A lever is wanted that turns a relay magnet's pull into a sideways push. Zero is the frame's hinge edge; x points to the pole.

- Frame: 1.6 thick behind the edge. Ears start at y ±2.75 and rise 1.55.
- Pole: 6.7 across, centre x 7.25, face 0.05 below zero. The lever closes onto its far rim and opens 6°, under a roof at 2.1 (2.3 over the tip, 1.5 under a boss 1.2 across at x 1.9).
- Plastic slider: its heel waits at x -1.5, 7.55 below zero, and must move 0.8 away from the frame against 1.1 N. Its tongue, 0.9 wide, reaches 0.6 past the heel, from 6.95 to 10.55 below zero. From 9.65 down it is 3.2 wide.
- Spring: pushes the lever onto the edge with 0.5 N. The lever passes its 4.0-wide opening, and rests on its 0.15-thick root on the frame, more than 8.35 below zero.
- Housing: its wall, from x -2.4 to -1.3, rises to 4.75 below zero. The lever works in a slot there, 4.0 wide at the top and 3.6 at its floor, 10.6 below zero.

It must not stick to the frame. 5,000,000 a year.

The lever is part of the magnetic circuit, so it is stamped from 0.9 mm low-carbon magnetic iron, annealed and nickel plated.

The upper leg is 8.8 mm wide and 10.8 mm long, just past the pole's far rim at 10.6 mm. Its neck narrows to 5.1 mm between the ears, with 0.2 mm a side. A V coined into the bend sits on the hinge edge. It fixes the pivot without a pin and keeps the closed upper leg about 0.04 mm off the frame.

The legs stand 100° apart. At 7.55 mm below the edge, 6° gives the slider its 0.8 mm. Below its 7.6 mm wide cheeks, the lower leg is 3.2 mm wide. It passes the spring's opening with 0.4 mm a side, and the wall's slot with at least 0.2 mm. A 24° knee turns its tail toward the frame, so that it rests on the spring's bronze root. The tail is forked 1.3 mm wide round the slider's tongue.

The model, in FreeCAD:

```python
"""Armature. Origin at the yoke's edge, with the upper leg level."""

import FreeCAD as App
import Part
from FreeCAD import Vector
from math import cos, radians, sin, tan

WIDTH = 13  # of the whole relay; names in _W are sizes across it
PLAY = 0.2
YOKE_T = 1.6
ARM_T, ARM_L, ARM_W, ARM_CHAMFER, NECK_W, LEG_W = 0.9, 10.8, 8.8, 2, 5.1, 3.2
ARM_R = 0.45  # inside of the bend, before it is coined
ARM_BEND = 80
CHEEK_W, CHEEK_FROM, CHEEK_TO = 7.6, -0.6, -2.6
LEG_L, KNEE_BEND, TAIL_L, FORK_W, FORK_FROM = 8.4, 24, 1.5, 1.3, -6.4  # knee and forked tail
RESIDUAL_GAP = 0.05
IRON_CORNER = 0.4


def onward(point, length, angle):
    return point[0] + length * cos(radians(angle)), point[1] + length * sin(radians(angle))


ELBOW = onward((-ARM_T / 2 / sin(radians(ARM_BEND)), 0), (RESIDUAL_GAP + ARM_T / 2) / sin(radians(ARM_BEND)), ARM_BEND)
KNEE = onward(ELBOW, LEG_L, 180 + ARM_BEND)
TAIL = onward(KNEE, TAIL_L, 180 + ARM_BEND + KNEE_BEND)
LEG_HALF = [(FORK_W / 2, FORK_FROM), (FORK_W / 2, TAIL[1]), (LEG_W / 2, TAIL[1]), (LEG_W / 2, CHEEK_TO),
            (CHEEK_W / 2, CHEEK_TO), (CHEEK_W / 2, CHEEK_FROM), (NECK_W / 2, CHEEK_FROM)]
PLATE_HALF = [(YOKE_T + 2 * PLAY, NECK_W / 2), (YOKE_T + 2 * PLAY, ARM_W / 2), (ARM_L - ARM_CHAMFER, ARM_W / 2),
              (ARM_L, ARM_W / 2 - ARM_CHAMFER)]


def polygon_face(points):
    return Part.Face(Part.makePolygon([*points, points[0]]))


def side_view(thickness, radius):
    """Section of a strip that is bent along a middle line."""
    leg, tail = 180 + ARM_BEND, 180 + ARM_BEND + KNEE_BEND
    middle_radius = radius + thickness / 2
    elbow_run = middle_radius * tan(radians(ARM_BEND / 2))
    knee_run = middle_radius * tan(radians(KNEE_BEND / 2))
    # from each corner of the middle line to the crown of its bend
    elbow_rise = middle_radius / cos(radians(ARM_BEND / 2)) - middle_radius
    knee_rise = middle_radius / cos(radians(KNEE_BEND / 2)) - middle_radius
    elbow_heading, knee_heading = (180 + leg) / 2, (leg + tail) / 2
    # ends of the straights and crowns of the bends on the middle line, each with its heading
    middle = [
        ((ARM_L, ELBOW[1]), 180),
        (onward(ELBOW, -elbow_run, 180), 180),
        (onward(ELBOW, elbow_rise, elbow_heading + 90), elbow_heading),
        (onward(ELBOW, elbow_run, leg), leg),
        (onward(KNEE, -knee_run, leg), leg),
        (onward(KNEE, knee_rise, knee_heading + 90), knee_heading),
        (onward(KNEE, knee_run, tail), tail),
        (TAIL, tail),
    ]
    outer = [onward(point, thickness / 2, heading - 90) for point, heading in middle]
    inner = [onward(point, thickness / 2, heading + 90) for point, heading in middle]
    outer = [Vector(x, -WIDTH / 2, z) for x, z in outer]
    inner = [Vector(x, -WIDTH / 2, z) for x, z in inner]
    curves = [
        Part.LineSegment(outer[0], outer[1]),
        Part.Arc(outer[1], outer[2], outer[3]),
        Part.LineSegment(outer[3], outer[4]),
        Part.Arc(outer[4], outer[5], outer[6]),
        Part.LineSegment(outer[6], outer[7]),
        Part.LineSegment(outer[7], inner[7]),
        Part.LineSegment(inner[7], inner[6]),
        Part.Arc(inner[6], inner[5], inner[4]),
        Part.LineSegment(inner[4], inner[3]),
        Part.Arc(inner[3], inner[2], inner[1]),
        Part.LineSegment(inner[1], inner[0]),
        Part.LineSegment(inner[0], outer[0]),
    ]
    return Part.Face(Part.Wire([curve.toShape() for curve in curves]))


def end_view(half):
    """Outline of an upright strip."""
    return polygon_face([Vector(0, y, z) for y, z in [*half, *[(-y, z) for y, z in reversed(half)]]])


def top_view(half, z):
    """Outline of a level leg."""
    return polygon_face([Vector(x, y, z) for x, y in [*[(x, -y) for x, y in half], *reversed(half)]])


upright = end_view([*LEG_HALF, (NECK_W / 2, 2)]).extrude(Vector(-3, 0, 0))
upright = upright.makeFillet(IRON_CORNER, [e for e in upright.Edges if e.BoundBox.XLength > 2.9])

# the level leg starts square at its root
level = top_view([(0, NECK_W / 2), *PLATE_HALF], -2).extrude(Vector(0, 0, 4))
level = level.makeFillet(
    IRON_CORNER, [e for e in level.Edges if e.BoundBox.ZLength > 3.9 and e.BoundBox.XMin > 1]
)

strip = side_view(ARM_T, ARM_R).extrude(Vector(0, WIDTH, 0))

# the coined V, whose flanks run out at the ends of the bend
ends = (ARM_R * tan(radians(ARM_BEND / 2)), RESIDUAL_GAP), onward((0, 0), ARM_R, 180 + ARM_BEND)
coined = polygon_face([Vector(x, -WIDTH / 2, z) for x, z in [ends[0], (0, 0), ends[1]]]).extrude(Vector(0, WIDTH, 0))

result = upright.fuse(level).removeSplitter().common(strip).cut(coined).removeSplitter()
Part.show(result)
```
